A drone's body cover is bonded from four panels; this one closes the front. Datum: the body's centre, on the floor plate's top.

- Outside: flat, 128 forward at height 59, leaning in 1° as it rises. Creased at x ±68, it runs back to 122.4 forward at x ±94.
- Side panels: they end at x ±94. Their flanges, from ±82 to ±94, lie 2.1 behind the outside.
- Floor plate: M3 screws from below at x ±56, 122 forward.
- Lid: its seam is at height 140, and its 2 mm wall is flush with the outside. Under its rim lies a foam gasket, 2.3 wide and squeezed from 1.5 to 1, which is glued to the panels. Two hooks, 20 wide at x ±45, enter 4 to 8 above the seam and reach 6.5 behind the outside.
- Inside, near height 127: looking forward, hold a 2 mm lid cord 26 to the left of the centre, and tie a 3.5 mm lead 58 to the right.
- Rain, sun and propeller wash.
- 90 a year.

The panel needs screw bosses, cord holders and hook windows on one thin wall. Formed sheet has no bosses or holders, and a mould is hard to pay back over 90 pieces. I sinter it in PA12, so they all come in one piece, and paint it against sun and rain.

The wall is 2 mm, which leaves 0.1 mm for glue on the side panels' flanges. The panel is drawn 187.8 mm wide, so that its edges also clear the neighbours by 0.1 mm. Sintering holds only about ±0.3%, here ±0.6 mm, so a panel can come out too wide to go in: sand the edges of such a one down to 187.8 mm before it is glued.

At the seam the wall steps in by 2.5 mm and runs up as a 14 mm lip. The lid's wall passes outside it with 0.5 mm to spare. Two windows of 25 × 5 mm in the lip take the hooks. They lie behind the gasket, which sits on the step and keeps the rain from them.

At the foot, two bosses 13 mm wide hold M3 threaded inserts. Two slotted shelves stand 7.4 mm out from the inside, one for the cord's knot and one for a cable tie round the lead.

The part in CadQuery (millimetres):

```python
"""Front shell."""

import math
import cadquery as cq

ARM_Z = 426
BOND = 0.1
BELLY_Z, BELLY_T = 364, 3
FLOOR_Z = BELLY_Z + BELLY_T
FOOT_AT, FOOT_Y = 122, 56
BODY_HALF, FACE_HALF, FACET, BODY_CORNER = 128, 68, (122, 96), 6  # at the arms' height
DRAFT = 1  # on the walls of lid and pods, and of the shell that runs on into the lid
WALL = 2
PANEL_HALF = 94
SEAM_Z, LIP_H, LIP_FROM = 507, 14, 2.5  # the lid's joint
HOOK_X = 45
HOOK_W = 20
HOOK_WINDOW = (3, 8)
BOSS_W, BOSS_H, BOSS_RIM, RIM_GAP = 13, 15, 5, 0.3  # the shell's bosses for inserts
ANCHOR_W = 12
ANCHOR_T = 3
ANCHOR_H = 10
ANCHOR_BACK = 1.5
ANCHOR_SLOT = (2.4, 4)
RECEIVER_LEAD_D = 3.5
ANCHOR_OUT = ANCHOR_BACK + ANCHOR_SLOT[0] + RECEIVER_LEAD_D
SHELL_ANCHOR_Z = 494
CORD_X = 26
SHELL_TIE_X = -58
INSERT_D = {3: 4, 4: 5}


def lean(z):
    """How far the body's wall stands in at this height."""
    return (z - ARM_Z) * math.tan(math.radians(DRAFT))


def body_plan(z, inset=0.0, corner=2.0):
    """The body's sixteen-sided plan."""
    quarter = [(BODY_HALF, FACE_HALF), FACET, FACET[::-1], (FACE_HALF, BODY_HALF)]
    turns = [(1, 0), (0, 1), (-1, 0), (0, -1)]
    points = [cq.Vector(c * x - s * y, s * x + c * y, z) for c, s in turns for x, y in quarter]
    plan = cq.Wire.makePolygon(points, close=True)
    if inset:
        plan = plan.offset2D(-inset, "intersection")[0]
    return plan.fillet2D(corner, plan.Vertices())


def drafted(plan, height, taper):
    return cq.Workplane("XY").add(plan).toPending().extrude(height, taper=taper)


def body_form(low, high, inset, floor):
    """The drafted body between two heights; floor is the height that becomes z = 0."""
    plan = body_plan(low - floor, inset + lean(low), max(BODY_CORNER - inset - lean(low), 1.5))
    return drafted(plan, high - low, DRAFT)


def shell_form(wall=0.0, beyond=0.0):
    """The shell's outside with its shoulder and lip, or the room in it."""
    form = body_form(FLOOR_Z + RIM_GAP - beyond, SEAM_Z - wall, wall, FLOOR_Z).union(
        body_form(SEAM_Z - wall, SEAM_Z + LIP_H + beyond, LIP_FROM + wall, FLOOR_Z)
    )
    if wall:
        # a chamfer inside the step
        plan = body_plan(SEAM_Z - wall - FLOOR_Z, LIP_FROM + 0.15 * wall + lean(SEAM_Z), 3)
        form = form.union(drafted(plan, 0.9 * wall, 45))
    return form


def hook_windows():
    """The windows for the lid's hooks."""
    windows = (
        cq.Sketch()
        .push([(s * HOOK_X, sum(HOOK_WINDOW) / 2) for s in (1, -1)])
        .rect(HOOK_W + 5, HOOK_WINDOW[1] - HOOK_WINDOW[0])
        .reset()
        .vertices()
        .fillet(2.2)
    )
    tilt = math.radians(DRAFT)
    plane = cq.Plane(
        origin=(0, BODY_HALF - LIP_FROM - lean(SEAM_Z), SEAM_Z - FLOOR_Z),
        xDir=(-1, 0, 0),
        normal=(0, math.cos(tilt), -math.sin(tilt)),
    )
    return cq.Workplane(plane).placeSketch(windows).extrude(6, both=True)


def foot_boss():
    """On the shell's wall, which lies toward +y; its insert takes a screw from under the belly plate."""
    wall = BODY_HALF - WALL - lean(FLOOR_Z) - FOOT_AT
    return (
        cq.Workplane("YZ")
        .polyline([
            (-BOSS_RIM, 0),
            (wall + WALL / 2, 0),
            (wall + WALL / 2, BOSS_H),
            (1, BOSS_H),
            (-BOSS_RIM, BOSS_H - 4),
        ])
        .close()
        .extrude(BOSS_W / 2, both=True)
        .cut(cq.Workplane("XY").circle(INSERT_D[3] / 2).extrude(BOSS_H))
    )


def anchor(sunk=0.0):
    """A slotted shelf for a cord or a cable tie, on a wall that lies toward +y; its back is sunk so far in that wall."""
    slot = (
        cq.Workplane("XY")
        .box(ANCHOR_SLOT[1], ANCHOR_SLOT[0], ANCHOR_T, centered=(True, False, False))
        .translate((0, -ANCHOR_BACK - ANCHOR_SLOT[0], 0))
    )
    return (
        cq.Workplane("YZ")
        .polyline([
            (-ANCHOR_OUT, 0),
            (sunk, 0),
            (sunk, ANCHOR_H),
            (-ANCHOR_BACK, ANCHOR_H),
            (-ANCHOR_BACK, ANCHOR_T),
            (-ANCHOR_OUT, ANCHOR_T),
        ])
        .close()
        .extrude(ANCHOR_W / 2, both=True)
        .cut(slot)
    )


# z = 0 is the belly plate's top
panel = shell_form().cut(shell_form(WALL, 1))

# Keeps what lies between the panel's bounds
panel = panel.intersect(
    cq.Workplane("XY", origin=(0, 0, -1)).box(
        2 * (PANEL_HALF - BOND), 2 * BODY_HALF, SEAM_Z + LIP_H + 1, centered=(True, False, False)
    )
)

for s in (1, -1):
    panel = panel.union(foot_boss().translate((s * FOOT_Y, FOOT_AT, 0)))

for side in (CORD_X, SHELL_TIE_X):
    shelf = (
        anchor(WALL / 2)
        .translate((0, -WALL, 0))
        .rotate((0, 0, 0), (1, 0, 0), DRAFT)
        .translate((-side, BODY_HALF - lean(SHELL_ANCHOR_Z), SHELL_ANCHOR_Z - FLOOR_Z))
    )
    panel = panel.union(shelf)

result = panel.cut(hook_windows())
```
